This is the visible outer skin of one powered cabin door on a delivery robot. It moves on a steel carrier behind it. Axes: x right from the centre plane, y rearward from the wheel axle, z up from the floor.

- The outside continues the body's plan curve, |x/227|^2.95 + |(y+60)/211|^2.95 = 1, and is upright.
- Neighbours: a matching left door at x = 0; a band whose underside is at z = 588, and which may sink by up to 1.9 mm at the front; a base cover up to z = 250.5; a side cover whose edge begins at y = −127.
- The carrier's front face is at y = −246. It can be fixed at x = 27 and 87, z = 298 and 546, from behind.
- No fixing may show outside.
- An unlocked door gives way to about 45 N at its edge. Luggage will knock it.
- 3,000 a year, in the body's white.

The curved face and hidden fixings call for a moulding. PC-ABS takes luggage knocks better than plain ABS, and it is painted to match the body.

The tool opens along y. The leaf ends at y = −129, well ahead of the body's widest line at y = −60, so even the part that wraps round the corner has no undercut. The wall is 3 mm. A rim 9 mm deep stiffens the inner, top and bottom edges; the rear edge is plain.

Knocks would start cracks from sharp inside corners, so these have a radius of 1 mm, and the feet of the bosses 0.5 mm. The outer edges of the face, which hands and luggage meet, are rounded to 1 mm. At the rear edge the tool parts where this round begins.

Four bosses reach back to the carrier, with 2.8 mm pilot holes for 3.5 mm tapping screws. The holes stop 2.4 mm short of the outside.

The top edge is at z = 585.5 in front, 2.5 mm below the band. With 0.6° of draft it rises to 587 at the rear corner, where 1 mm is left. The inner edge stands 1.2 mm from the centre plane.

The part in CadQuery (millimetres):

```python
"""Lower right leaf."""

import math
import cadquery as cq

FRONT = (0, -1, 0)
FAR = 320  # beyond every cover
WALL = 3
DRAFT = 0.6
TOWER = ((-271, 240, 267, 240, 227, -60, 2.95, 4.0),
         (-271, 440, 266, 440, 227, -60, 2.95, 3.9),
         (-271, 620, 261, 620, 227, -60, 2.95, 3.7),
         (-270, 750, 254, 750, 225, -60, 2.95, 3.6),
         (-270, 820, 249, 822, 224, -60, 2.95, 3.5),
         (-269, 855, 246, 860, 224, -60, 2.95, 3.5),
         (-267, 880, 214, 867, 223, -62, 2.95, 3.2),
         (-265, 898, 180, 873, 222, -68, 2.95, 2.8),
         (-260, 920, 170, 918, 219, -72, 2.95, 2.8),
         (-253, 943, 138, 966, 212, -77, 2.95, 2.7),
         (-247, 956, 106, 1003, 201, -80, 3.0, 2.8),
         (-241, 966, 119, 1024, 201, -85, 3.0, 3.1),
         (-232, 977, 98, 1058, 196, -88, 3.1, 3.2),
         (-222, 986, 52, 1080, 186, -97, 3.4, 3.5),
         (-207, 997, -4, 1081.5, 170, -106, 3.8, 3.8))
LEAF_Z = (255, 585.5)
LEAF_GAP = 1.2
LEAF_RIM = 9
CORNER_R, FOOT_R = 1, 0.5  # inside corners and edges of the face; feet of the bosses
LEAF_EDGE_Y = -129
BUSH_FLANGE = 0.5
END_PLAY = 0.3
LOW_CRANK_T = 5
LOW_CRANK_Z = 265
TOP_CRANK_Z = 574
CARRIER_Y = -246
CARRIER_FOOT = LOW_CRANK_Z + LOW_CRANK_T + BUSH_FLANGE
CARRIER_TOP = TOP_CRANK_Z - BUSH_FLANGE - END_PLAY
CARRIER_Z = (CARRIER_FOOT + CARRIER_TOP) / 2
CARRIER_HOLES = [(x, z) for x in (27, 87) for z in (-124, 124)]


def polar(radius, angle):
    return radius * math.cos(math.radians(angle)), radius * math.sin(math.radians(angle))


def lean(length, angle=DRAFT):
    return length * math.tan(math.radians(angle))


def cone(place, d, length, draft=1.0):
    """A drafted boss or well that widens from its place towards the front."""
    return cq.Solid.makeCone(d / 2, d / 2 + lean(length, draft), length, cq.Vector(*place), cq.Vector(*FRONT))


def ring(row, count=48):
    front, front_z, rear, rear_z, half, widest, full_front, full_rear = row
    points = []
    for k in range(count):
        c, s = polar(1, 360 * k / count)
        n, depth = (full_rear, rear - widest) if c > 0 else (full_front, widest - front)
        r = (abs(s) ** n + abs(c) ** n) ** (-1 / n)
        y = widest + depth * r * c
        points.append(cq.Vector(-half * r * s, y, front_z + (rear_z - front_z) * (y - front) / (rear - front)))
    return points


def loop(points):
    edge = cq.Edge.makeSpline(points, periodic=True, parameters=list(range(len(points) + 1)))
    return cq.Wire.assembleEdges([edge])


def eased(rows, steps=3):
    """Sections on a smooth curve that the rows steer."""
    rows = [[2 * a - b for a, b in zip(*rows[:2])], *rows, [2 * b - a for a, b in zip(*rows[-2:])]]
    spans = [(k, j / steps) for k in range(len(rows) - 2) for j in range(steps)]
    spots = [(0, 0.5), *[s for s in spans if 0.5 < sum(s) < len(rows) - 2.5], (len(rows) - 3, 0.5)]
    return [[((1 - t) ** 2 * (a + b) + t * t * (b + c)) / 2 + 2 * t * (1 - t) * b for a, b, c in zip(*rows[k:k + 3])] for k, t in spots]


def skin(rows, inset=0):
    """The solid inside a lofted skin, or that much further in."""
    grid, wires = [ring(r) for r in eased(rows)], []
    for i, points in enumerate(grid):
        square = cq.Vector(1, 0, 0).cross(points[0] - points[len(points) // 2])
        rises = [b - a for a, b in zip(grid[i - 1], grid[i + 1])] if 0 < i < len(grid) - 1 else [square] * len(points)
        runs = [points[(j + 1) % len(points)] - points[j - 1] for j in range(len(points))]
        moved = [p - run.cross(rise).normalized() * inset for p, run, rise in zip(points, runs, rises)]
        wires.append(loop(moved[9:] + moved[:9]))
    return cq.Solid.makeLoft(wires)


def leaf_form(inset):
    low, high = LEAF_Z
    depth = 160
    frames = []
    for back, grow in ((0, 0), (depth, lean(depth))):
        y = back - 275
        left, bottom, top = LEAF_GAP + inset - grow, low + inset - grow, high - inset + grow
        corners = [(left, y, bottom), (FAR, y, bottom), (FAR, y, top), (left, y, top)]
        frames.append(cq.Wire.makePolygon([cq.Vector(*p) for p in corners], close=True))
    return cq.Workplane(obj=cq.Solid.makeLoft(frames, True)).intersect(skin(TOWER, inset))


def leaf():
    behind_leaves = (
        cq.Workplane("XY")
        .box(2 * FAR, FAR, 2 * FAR, centered=(True, False, False))
        .translate((0, LEAF_EDGE_Y, 0))
    )
    part = (
        leaf_form(0)
        .cut(behind_leaves)
        .cut(skin(TOWER, LEAF_RIM))
        .cut(leaf_form(WALL))
    )
    boss_end, well_end = skin(TOWER, WALL / 2), skin(TOWER, WALL - 0.6)
    for x, z in CARRIER_HOLES:
        place = (x, CARRIER_Y, CARRIER_Z + z)
        part = part.union(cq.Workplane(obj=cone(place, 7, 30, DRAFT)).intersect(boss_end))
        part = part.cut(cq.Workplane(obj=cone(place, 2.8, 30, -DRAFT)).intersect(well_end))
    return part


def by_area(part):
    return sorted(part.faces().vals(), key=lambda f: f.Area())


def make_lower_right_leaf():
    """Rounded inside, where knocks would start cracks, and along the edges of the face, which hands and luggage meet."""
    part = leaf()
    feet = by_area(part)[-2].innerWires()  # the wall's inside is the second largest face
    part = part.newObject([e for wire in feet for e in wire.Edges()]).fillet(FOOT_R)
    corners = sorted(by_area(part)[-2].Vertices(), key=lambda v: v.X)[:2]  # all inside corners run from these two points
    part = part.edges().filter(lambda e: min(e.distance(v) for v in corners) < 0.01).fillet(CORNER_R)
    return part.newObject(by_area(part)[-1].Edges()).fillet(CORNER_R)


result = make_lower_right_leaf()
```
